A torch lifter's open frame, 84.5 mm wide, 161 mm high and 48 mm deep from its mounting face, needs a light enclosure against sparks that also carries the controls, 1,500 a year, with its front 70.5 mm from that face. Seen from the front, as right and up from the bottom centre, there are a 22.5 × 14 mm display at (0, 128) behind a 31 × 17 mm film glued to the cover, 12 mm keys at (-21.5, 107) and (-21.5, 84), 6 mm shafts at (19, 106), (19, 81.5) and (19, 57), board pillars at (±35, 72) and (±35, 124) and an earth stud at (27, 20). On top, as right and forward of the mounting face, sit a DA-15 D-sub at (-17.5, 58.2), a BNC at (24, 56) and a set-up switch at (11, 59); underneath is a 48 mm flange centred 25 mm forward, and each frame side has M3 holes 34.5 and 4.5 mm forward at heights 3 and 158, and 3 mm forward at 80.5.

One sheet can form the front, both sides and the short pieces of top and bottom that the frame leaves open. It is 5052-H32, 1.21 mm thick, laser-cut and folded with four bends of 1.25 mm inside radius. Every opening is cut in the flat, so new panel layouts need no tooling. Reliefs at the four front corners keep the bends from meeting.

The sides reach back to the mounting face and cover the frame's ends, with 0.08 mm of total play. Top and bottom flaps stop 0.4 mm short of the frame, and the bottom one is cut back round the flange with the same gap.

The keys get 12.8 mm square holes and the shafts 7 mm ones, so nothing rubs. The BNC hole is a D, 9.7 mm across and 8.85 mm over its flat, which stops the socket turning when a plug is twisted. A 9 mm square window reaches the set-up switch. Left open, it would have gaps of up to 2 mm round the switch through which sparks and metal dust could fall onto the boards. So a 12 × 16 mm piece of aluminium tape, the long way front to back, is stuck over the window once the switch is set. It laps the sheet by 1.5 mm at the sides and 3.5 mm at the ends, and a fresh piece goes on whenever the setting is changed. Ten 3.4 mm side holes take the M3 screws.

The model, in CadQuery:

```python
"""Cover.

x points to the mounting face, which lies at x = 25, y to the left as seen from the front, z up from the underside.
The flange's axis is x = y = 0.
"""

import math

import cadquery as cq

BOX_H, BOX_W, BOX_D = 161, 87, 71
LEAD_IN = 0.5
M3_CLEAR = 3.4
SHEET, BEND_R = 1.21, 1.25
FILM = 0.5
BACK_X = 25
FRONT_X = BACK_X - BOX_D + FILM
FLAP_GAP = 0.4
RELIEF = 0.5  # the corner reliefs reach this far past the bends
WALL = 6
FRAME_D = 48
LIP_X = BACK_X - FRAME_D
FRONT_SCREWS = [(-9.5, WALL / 2), (-9.5, BOX_H - WALL / 2)]
REAR_SCREWS = [(BACK_X - 4.5, WALL / 2), (BACK_X - WALL / 2, BOX_H / 2), (BACK_X - 4.5, BOX_H - WALL / 2)]
FLANGE_D = 48
FLAP_NOTCH_D = FLANGE_D + 2 * FLAP_GAP  # the cover's bottom flap is cut back round the flange
DISPLAY_AT = (0, 128)
WINDOW_R = 1.5
WINDOW_W, WINDOW_H = 25, 14.8
KEYS_AT = [(-21.5, 107 - 23 * k) for k in range(2)]
KEY_HOLE = 12.8
POTS_AT = [(19, 106 - 24.5 * k) for k in range(3)]
POT_HOLE = 7
DSUB_Y = 17.5
DSUB_POSTS = 33.3
DSUB_CUT_W = 27.2
DSUB_CUT_H = 10
DSUB_CUT_R = 3
DSUB_RISE = 6.3
POST_CLEAR = 3.6
BNC_AT = (-31, -24)
BNC_HOLE = 9.7
BNC_HOLE_FLAT = 8.85
SETUP_AT, SETUP_WINDOW = (-34, -11), 9  # closed with 12 x 16 aluminium tape, the long way along x, once the switch is set
BOARD_T = 1.6
BOARD_POSTS = [(u, v) for v in (72, 124) for u in (-35, 35)]
STANDOFF_D = 4.2
STANDOFF_L = 8
SPACER_L = 9
PANEL_BOARD_X = FRONT_X + STANDOFF_L + BOARD_T
MAIN_BOARD_X = PANEL_BOARD_X + SPACER_L
DSUB_X = MAIN_BOARD_X - DSUB_RISE
EARTH_AT = (27, 20)
EARTH_STUD_D = 3


def d_shape(plane, width, height, r):
    """A D-sub outline: flanks at 10 degrees, the wide side toward -x."""
    w, h = width / 2 - r, height / 2 - r
    narrow = w - 2 * h / math.tan(math.radians(80))
    return plane.polyline([(-h, -w), (h, -narrow), (h, narrow), (-h, w)]).close().offset2D(r)


def flatted(plane, d, across):
    """A circle with one flat, toward +x."""
    x = across - d / 2
    y = math.sqrt((d / 2) ** 2 - x**2)
    return plane.moveTo(x, -y).threePointArc((-d / 2, 0), (x, y)).close()


def block(x, z, length, width, height):
    """A block from that x and z on, centred across the cover."""
    return cq.Workplane(origin=(x, 0, z)).box(length, width, height, centered=(False, True, False))


outer_r = BEND_R + SHEET

# Front and sides
cover = (
    block(FRONT_X, 0, BACK_X - FRONT_X, BOX_W, BOX_H)
    .edges("|Z and <X")
    .fillet(outer_r)
    .cut(block(FRONT_X + SHEET, 0, BOX_D, BOX_W - 2 * SHEET, BOX_H).edges("|Z and <X").fillet(BEND_R))
    .cut(
        cq.Workplane()
        .pushPoints([(FRONT_X, 0, 0), (FRONT_X, 0, BOX_H)])
        .box(2 * outer_r, BOX_W, 2 * outer_r)
    )
)

# Top and bottom flaps
flap_w = BOX_W - 2 * (SHEET + FLAP_GAP)
flaps = (
    block(FRONT_X, 0, LIP_X - FLAP_GAP - FRONT_X, flap_w, BOX_H)
    .edges("|Y and <X")
    .fillet(outer_r)
    .cut(block(FRONT_X + SHEET, SHEET, BOX_D, BOX_W, BOX_H - 2 * SHEET).edges("|Y and <X").fillet(BEND_R))
    .cut(block(FRONT_X - 1, outer_r, BOX_D, BOX_W, BOX_H - 2 * outer_r))
)
corners = [(FRONT_X, side * BOX_W / 2, z) for side in (-1, 1) for z in (0, BOX_H)]
cover = cover.union(flaps).cut(cq.Workplane().pushPoints(corners).box(*[2 * (outer_r + RELIEF)] * 3))

# Panel coordinates: right, up, and out toward the operator
panel = cq.Workplane(cq.Plane(origin=(FRONT_X, 0, 0), xDir=(0, -1, 0), normal=(-1, 0, 0)))
cover = (
    cover.cut(panel.pushPoints([DISPLAY_AT]).rect(WINDOW_W, WINDOW_H).extrude(-SHEET).edges("|X").fillet(LEAD_IN))
    .cut(panel.pushPoints(KEYS_AT).rect(KEY_HOLE, KEY_HOLE).extrude(-SHEET).edges("|X").fillet(WINDOW_R))
    .cut(panel.pushPoints(POTS_AT).circle(POT_HOLE / 2).extrude(-SHEET))
    .cut(panel.pushPoints(BOARD_POSTS).circle(STANDOFF_D / 2).extrude(-SHEET))
    .cut(panel.pushPoints([EARTH_AT]).circle(EARTH_STUD_D / 2).extrude(-SHEET))
)

top = cq.Workplane("XY", origin=(0, 0, BOX_H))
dsub = cq.Workplane("XY", origin=(DSUB_X, DSUB_Y, BOX_H))
bnc = cq.Workplane("XY", origin=(*BNC_AT, BOX_H))
cover = (
    cover.cut(d_shape(dsub, DSUB_CUT_W, DSUB_CUT_H, DSUB_CUT_R).extrude(-SHEET))
    .cut(dsub.pushPoints([(0, -DSUB_POSTS / 2), (0, DSUB_POSTS / 2)]).circle(POST_CLEAR / 2).extrude(-SHEET))
    .cut(top.pushPoints([SETUP_AT]).rect(SETUP_WINDOW, SETUP_WINDOW).extrude(-SHEET).edges("|Z").fillet(LEAD_IN))
    .cut(flatted(bnc, BNC_HOLE, BNC_HOLE_FLAT).extrude(-SHEET))
)

cover = cover.cut(cq.Workplane().circle(FLAP_NOTCH_D / 2).extrude(SHEET)).cut(
    cq.Workplane("XZ").pushPoints(FRONT_SCREWS + REAR_SCREWS).circle(M3_CLEAR / 2).extrude(BOX_W, both=True)
)

result = cover
```
